- Stops pressure from blowing a valve's stem out, even with the packing removed, and holds the stem's lower bush.
- Heights from the ball's centre.
- Steel body: a hole of up to 36 mm below the packing box; the box is 40 across with its floor at 64.5. Fitted and removed from above.
- Stem: 24.9 shank with a 31.6 collar below. A 32 mm PTFE washer on the collar bears on this part at 54.5.
- Bush: 25 × 28 × 10, a press fit, top at 67. The packing's washer rests at the same height.
- Load: 1.3 kN upward at 16 bar, 1.9 kN in test, with about 2 N·m of drag as the stem turns either way.
- Dry side of the seal; 1,000 a year.

It must hold 1.9 kN and never unscrew. An M36 × 1.5 thread fills the hole available and gives four full turns between 54.5 and 62, far more than the load needs.

A 39.5 mm rim seats on the box floor at 64.5, so the part can be tightened hard, to 50 N·m against the 2 N·m of drag. Two notches, 6 mm wide and 3 mm deep, take a lock-nut socket from above.

Between thread and rim the diameter drops to 33.6 mm, as relief for the threading tool. The bush sits in a 28 mm seat, 10 mm deep. Below it the bore narrows to 25.5 mm, which clears the shank but not the collar.

Stainless 316 does not rust if the seal below it weeps. The part is turned from tube, which saves boring out the middle.

CAD program (build123d, mm):

```python
"""Stem retainer. Carries the lower bush and keeps the stem from blowing out. It lies dry, tightened to 50 N m against 2 of drag from the stem."""

from build123d import *

COLLAR_TOP = 53
THRUST_T = 1.5
BUSH_D = 28
BUSH_L = 10
RETAINER_Z, THREAD_TOP, RETAINER_TOP = COLLAR_TOP + THRUST_T, 62, 67
RETAINER_M = 36
RETAINER_CORE = 33.6
NOTCH_W = 6
NOTCH_DEPTH = 3
BOX_D, BOX_Z = 40, 64.5
RETAINER_D = BOX_D - 0.5
GLAND_BORE = 25.5


def outline(*corners):
    """A polygon; a corner given as (u, v, radius) is rounded."""
    with BuildSketch() as sketch:
        with BuildLine():
            Polyline([c[:2] for c in corners], close=True)
        make_face()
        for u, v, radius in (c for c in corners if len(c) == 3):
            fillet(sketch.vertices().sort_by_distance((u, v, 0))[0], radius)
    return sketch.sketch


bore, rim, core, crest = GLAND_BORE / 2, RETAINER_D / 2, RETAINER_CORE / 2, RETAINER_M / 2
with BuildPart() as retainer:
    with BuildSketch(Plane.XZ):
        add(outline((bore, RETAINER_Z), (core, RETAINER_Z), (crest, RETAINER_Z + crest - core), (crest, THREAD_TOP),
                    (core, THREAD_TOP), (core, BOX_Z), (rim, BOX_Z), (rim, RETAINER_TOP), (bore, RETAINER_TOP)))
    revolve(axis=Axis.Z)
    with Locations((0, 0, RETAINER_TOP)):
        Hole(BUSH_D / 2, BUSH_L)
        Box(BOX_D, NOTCH_W, 2 * NOTCH_DEPTH, mode=Mode.SUBTRACT)  # for a lock-nut socket

result = retainer.part
```
